Equipment without rack ears stands on this panel, the carrying surface of a fixed rack shelf. 10,000 are needed a year, in lots of several hundred.

Positions are in mm: x from the shelf's mid-plane, y back from its front, z up from the supports' top faces.

- It rests on, and is spot-welded to, the 2 mm steel flanges of the shelf's two sides, flat from x = ±202 to ±219.4 and y = 17 to 350. Walls rise beside them, inner faces at x = ±221, ending at y = 350.
- Each flange has a 5.4 hole at x = ±208, y = 26, and a 5.4 x 7.4 slot, long in y, at y = 326, for locating this part.
- The next unit begins at z = −10.2.
- Load: 245 N evenly spread; sag 5 mm at most.
- Equipment slides in from the front and must be stopped at the rear.
- Open area for rising air: at least 100 cm².
- Depth 400 mm and mass 1.6 kg at most.
- Dry indoor use; black.

Sag across the 404 mm between supports decides the shape. A plain 1.2 mm steel sheet, 352 mm deep, would sag about 20 mm on simple supports. Reaching 5 mm by thickness alone takes 1.9 mm and 2.1 kg. So the sheet stays at 1.2 mm S235, 1.41 kg, and gets a 10 mm lip at each end; I estimate 3.1 mm of sag, to be tested. The rear lip turns up as the stop. The front one turns down, clear of incoming equipment, and ends 1.4 mm above the next unit when empty.

Sixty slots, 30 x 7 mm, open 120 cm². They sit in three pairs of rows, leaving two solid bands about 52 mm wide to carry load between the supports.

Four half-shears make 5 mm pegs, 0.7 mm long, for the flanges' holes. The blank is a plain rectangle, punched on a turret and bent twice on a press brake. Powder gives the black finish, after the spot-welding, which needs bare steel.

CAD program (FreeCAD, mm):

```python
"""Deck. Origin: the middle of the underside."""

import math

import FreeCAD as App
import Part
from FreeCAD import Vector

DEPTH = 352
DECK_T = 1.2  # thickness and inside bend radius
DECK_W = 439  # reaches the root of each wall's bend; the lips end 1.5 from the walls
LIP_H = 10  # from the deck's top face: the front lip down, the rear lip up
VENT = (30, 7)
VENT_ANGLE = 135
VENT_PITCH = 40
VENT_COLUMNS = 10
VENT_BANDS = 3  # of two rows each
BAND_PITCH = 115
PEG_D = 5  # half-shears, each a pit on top
PEG_H = 0.7  # and a peg below that locates the side for welding
PEG_PITCH = (416, 300)


def bend(centre, radius, side):
    """Quarter arc from the lip (side 1 rear, -1 front) to the flat of the deck."""
    diagonal = radius * math.sqrt(0.5)
    return Part.Arc(
        centre + Vector(0, side * radius, 0),
        centre + Vector(0, side * diagonal, -side * diagonal),
        centre + Vector(0, 0, -side * radius),
    ).toShape()


x = -DECK_W / 2
y = DEPTH / 2
rear = Vector(x, y - 2 * DECK_T, 2 * DECK_T)
front = Vector(x, -y + 2 * DECK_T, -DECK_T)
rear_lip = Part.makePolygon([
    Vector(x, y - DECK_T, 2 * DECK_T),
    Vector(x, y - DECK_T, DECK_T + LIP_H),
    Vector(x, y, DECK_T + LIP_H),
    Vector(x, y, 2 * DECK_T),
])
front_lip = Part.makePolygon([
    Vector(x, -y + DECK_T, -DECK_T),
    Vector(x, -y + DECK_T, DECK_T - LIP_H),
    Vector(x, -y, DECK_T - LIP_H),
    Vector(x, -y, -DECK_T),
])
underside = Part.makeLine(Vector(x, rear.y, 0), Vector(x, front.y, 0))
top = Part.makeLine(Vector(x, front.y, DECK_T), Vector(x, rear.y, DECK_T))
profile = Part.Wire(
    rear_lip.Edges
    + [bend(rear, 2 * DECK_T, 1), underside, bend(front, DECK_T, -1)]
    + front_lip.Edges
    + [bend(front, 2 * DECK_T, -1), top, bend(rear, DECK_T, 1)]
)
deck = Part.Face(profile).extrude(Vector(DECK_W, 0, 0))

vent_points = [
    Vector(
        (column - (VENT_COLUMNS - 1) / 2) * VENT_PITCH,
        (band - (VENT_BANDS - 1) / 2) * BAND_PITCH + side * VENT_PITCH / 2,
        0,
    )
    for band in range(VENT_BANDS)
    for side in (-1, 1)
    for column in range(VENT_COLUMNS)
]
r = VENT[1] / 2
half = VENT[0] / 2 - r
outline = Part.Wire([
    Part.makeLine(Vector(-half, -r, 0), Vector(half, -r, 0)),
    Part.Arc(Vector(half, -r, 0), Vector(half + r, 0, 0), Vector(half, r, 0)).toShape(),
    Part.makeLine(Vector(half, r, 0), Vector(-half, r, 0)),
    Part.Arc(Vector(-half, r, 0), Vector(-half - r, 0, 0), Vector(-half, -r, 0)).toShape(),
])
vent = Part.Face(outline).extrude(Vector(0, 0, DECK_T))
vent = vent.rotated(Vector(0, 0, 0), Vector(0, 0, 1), VENT_ANGLE)
deck = deck.cut([vent.translated(point) for point in vent_points])

# half-shears
pegs = [
    Part.makeCylinder(PEG_D / 2, PEG_H, Vector(i * PEG_PITCH[0] / 2, j * PEG_PITCH[1] / 2, -PEG_H))
    for i in (-1, 1)
    for j in (-1, 1)
]
pits = [peg.translated(Vector(0, 0, DECK_T)) for peg in pegs]
deck = deck.fuse(pegs).cut(pits)

result = deck
Part.show(result)
```
